This part holds and shields a small USB camera above a robot's wrist; positions are in mm from the wrist's axis, with y up and z ahead. It stands on a flat at y 16.5, held by M3 screws from below at x ±8, z 35. The camera looks ahead from y 43.6: its board is 32 square with M2 holes on a 24.4 square, sits on stand-offs 5 behind the front wall, has a 13.6 lens ring that passes through that wall, and needs 6.2 behind its front face for board and plug. Students' hands will push against it, the lead leaves to the rear, and 2,000 are made a year.

Hands come from the front and the sides, so those are closed, and the rear stays open for the lead. One laser-cut 1.52 mm 5052 blank gives a front wall, two sides and a foot. It is folded and then powder-coated black.

The sides are 37 mm apart outside, which leaves 1 mm on each side of the camera's board. They reach back at least to z 29.5, 4 mm past the plug. The lens has a 15 mm hole, 0.7 mm clear of its ring all round, with a small notch below it.

The camera's four 2.4 mm holes are drilled in a jig. Clinch nuts in the foot take the screws from below, so the camera need not come out first.

The foot is 29 mm wide, narrower than the front. With the reliefs at the lower corners, its fold does not run into those of the sides. Ears on the sides carry spare 3 mm holes.

CAD program (build123d, mm):

```python
"""Camera housing."""

from build123d import *

SHEET, BEND_R = 1.52, 1.6  # thickness, inside radius of the folds
BEND_OUT = SHEET + BEND_R
CLEAR_M2 = 2.4
CLINCH = {3: (4.2, 6.3, 1.5), 4: (5.4, 7.9, 2)}  # thread: hole, body, height
SPARE_HOLE = 3
MOUNT_TOP = 16.5
HOUSING_W, HOUSING_FRONT, HOUSING_TOP, HOUSING_FOOT = 37, 46.5, 62, 28
HOUSING_BACK, HOUSING_WAIST, EAR_R = 29.5, (28.5, 49.5), 4
HOUSING_EARS = [(20.5, 25.5), (57.8, 24.5)]
HOUSING_SCREWS = [(8, 35), (-8, 35)]
LENS_Y, LENS_HOLE, LENS_NOTCH, CAMERA_PITCH = 43.6, 15, 6, 24.4


def mirrored(half):
    """A whole outline from its right half."""
    return [*half, *[(-x, y) for x, y in reversed(half)]]


def near(shape, *points):
    """The vertices of a sketch that lie nearest to the points."""
    return [shape.vertices().sort_by_distance((*p, 0))[0] for p in points]


def holes(places, d):
    """Circles in the sketch that is being drawn."""
    with Locations(*places):
        Circle(d / 2)


def folded(*corners):
    """Section of a folded sheet. The corners run along one face, and the metal lies to their left."""
    points = [Vector(c) for c in corners]
    ways = [(b - a).normalized() for a, b in zip(points, points[1:])]
    lefts = [Vector(-w.Y, w.X) for w in ways]
    mitres = [lefts[0], *[(a + b) / (1 + a.dot(b)) for a, b in zip(lefts, lefts[1:])], lefts[-1]]
    others = [p + m * SHEET for p, m in zip(points, mitres)]
    with BuildSketch() as section:
        Polygon(*points, *reversed(others), align=None)
        for k in range(1, len(points) - 1):
            outer, inner = (points[k], others[k]) if ways[k - 1].cross(ways[k]).Z > 0 else (others[k], points[k])
            fillet(near(section, (inner.X, inner.Y)), BEND_R)
            fillet(near(section, (outer.X, outer.Y)), BEND_OUT)
    return section.sketch


half, chin, rear = HOUSING_W / 2, MOUNT_TOP + BEND_OUT, HOUSING_EARS[1][1] - EAR_R
with BuildPart() as housing:
    section = folded(*mirrored([(half, rear), (half, HOUSING_FRONT)]))
    extrude(Plane.XZ.offset(-HOUSING_TOP) * section, amount=HOUSING_TOP - MOUNT_TOP, dir=(0, -1, 0))
    with BuildSketch(Plane.YZ) as side:
        (low_y, low_z), (high_y, high_z) = HOUSING_EARS
        low, relief = low_y - EAR_R + 0.5, HOUSING_FRONT - BEND_OUT - 0.8
        waist = [(HOUSING_WAIST[0], HOUSING_BACK), (HOUSING_WAIST[1], HOUSING_BACK)]
        tips = [(low, low_z - EAR_R + 0.4), (low_y + 1.6, low_z - EAR_R + 0.4), (high_y - 1.8, rear), (HOUSING_TOP, rear)]
        Polygon((low, relief), *tips[:2], *waist, *tips[2:], (HOUSING_TOP, HOUSING_FRONT + 1), (chin + 1.5, HOUSING_FRONT + 1), (chin + 1.5, relief), align=None)
        fillet(near(side, *waist, *tips), 3.4)
    extrude(amount=half + 1, both=True, mode=Mode.INTERSECT)
    foot = folded((chin + 1.5, HOUSING_FRONT), (MOUNT_TOP, HOUSING_FRONT), (MOUNT_TOP, HOUSING_FOOT))
    extrude(Plane.YZ * foot, amount=half - BEND_OUT - 0.8, both=True)
    with BuildSketch(Plane.YZ):
        holes(HOUSING_EARS, SPARE_HOLE)
    extrude(amount=half, both=True, mode=Mode.SUBTRACT)
    with BuildSketch(Plane.XY.offset(HOUSING_FRONT)):
        holes([(0, LENS_Y)], LENS_HOLE)
        holes([(0, LENS_Y - LENS_HOLE / 2 + 0.5)], LENS_NOTCH)
        with Locations((0, LENS_Y)), GridLocations(CAMERA_PITCH, CAMERA_PITCH, 2, 2):
            Circle(CLEAR_M2 / 2)
    extrude(amount=-SHEET, mode=Mode.SUBTRACT)
    with BuildSketch(Plane.XZ.offset(-MOUNT_TOP)):
        holes(HOUSING_SCREWS, CLINCH[3][0])
    extrude(amount=-SHEET, mode=Mode.SUBTRACT)

result = housing.part
```
